First gear in a toy's drive: it sits on the motor's shaft and turns a 27-tooth crown gear, module 0.5, 20° pressure angle. The motor runs at 8,000 rpm, and we want about 2,400 at the crown gear.

Distances are from the motor's front face, along its shaft. The shaft is 2 mm thick, finely knurled, and ends at 9.5 mm. The motor's bearing boss stands out to 1.6 mm. The crown's teeth lie between 5.2 and 6.4 mm, and their pitch plane is 2 mm from the shaft's axis. Another gear passes just above the shaft, from 8.5 mm on. The shaft floats endwise by up to 0.5 mm, and nothing may touch.

Torque is 0.8 mN·m running and 3 when stalled. It must be quiet on a little grease. Please plan for 200,000 a year.

27 teeth and a ratio near 3.4 give 8 teeth, which makes 2,370 rpm and a pitch radius of 2 mm. So few teeth would be undercut and thin at the root. I shift the profile outward by 0.4 of the module, which brings the root to 3.15 mm in diameter and leaves nearly 0.6 mm of wall over the shaft. The tip is 5.2 mm.

Acetal runs quietly against a moulded gear, and stalled, the teeth carry only 3 / 2 = 1.5 N. Injection moulding gives the shifted teeth at no extra cost.

The pinion is 5 mm long. Pressed on from 2.2 to 7.2 mm, it covers the crown's teeth throughout the shaft's float and sits 0.6 mm from the boss and 1.3 from the next gear, both more than the float. The plain through bore of 1.95 mm grips the knurl, with no key or glue.

CAD program (OpenSCAD, mm):

```openscad
// Motor pinion. Z runs along the shaft; z = 0 is the pinion's end toward the motor, 2.2 mm from the motor's front face.

$fn = 96;

PINION_BORE = 1.95;
MODULE = 0.5;
PRESSURE_ANGLE = 20;
THINNING = 0.06;
MOTOR_PINION = [8, 0.4, 0.8, 1.25];  // count, shift, addendum, dedendum
LENGTH = 5;
FLANK_STEPS = 12;

// Points of the arc from a through b to c.
function arc(a, b, c) =
    let (
        p = b - a,
        q = c - a,
        centre = a + [q.y * (p * p) - p.y * (q * q), p.x * (q * q) - q.x * (p * p)] / (2 * cross(p, q)),
        u = a - centre,
        v = c - centre,
        sweep = atan2(cross(u, v), u * v)
    )
    [for (i = [0 : FLANK_STEPS])
        let (t = sweep * i / FLANK_STEPS)
        centre + [u.x * cos(t) - u.y * sin(t), u.x * sin(t) + u.y * cos(t)]];

// The face of an involute gear, with a tooth on +X.
module teeth(gear) {
    count = gear[0];
    shift = gear[1];
    addendum = gear[2];
    dedendum = gear[3];

    pitch = MODULE * count / 2;
    angle = PRESSURE_ANGLE;
    base = pitch * cos(angle);
    tip = pitch + MODULE * (addendum + shift);
    root = pitch - MODULE * (dedendum - shift);
    low = max(base, root + 0.05);

    function flank_point(r, middle, way) =
        let (
            roll = acos(min(base / r, 1)),
            thickness = MODULE * (PI / 2 + 2 * shift * tan(angle)) - THINNING,
            half = (thickness / (2 * pitch) + tan(angle) - tan(roll)) * 180 / PI - angle + roll,
            a = middle + way * half
        )
        r * [cos(a), sin(a)];

    polygon([
        for (k = [0 : count - 1])
            let (
                middle = k * 360 / count,
                rise = [for (r = [root, low, (low + tip) / 2, tip]) flank_point(r, middle, -1)],
                fall = [for (r = [root, low, (low + tip) / 2, tip]) flank_point(r, middle, 1)]
            )
            each concat(
                [rise[0]],
                arc(rise[1], rise[2], rise[3]),
                arc(fall[3], fall[2], fall[1]),
                [fall[0]]
            )
    ]);
}

module spur(gear, start, end, turn = 0) {
    translate([0, 0, start])
        rotate(turn)
            linear_extrude(end - start)
                teeth(gear);
}

difference() {
    spur(MOTOR_PINION, 0, LENGTH);
    translate([0, 0, -1])
        cylinder(h = LENGTH + 2, d = PINION_BORE);
}
```
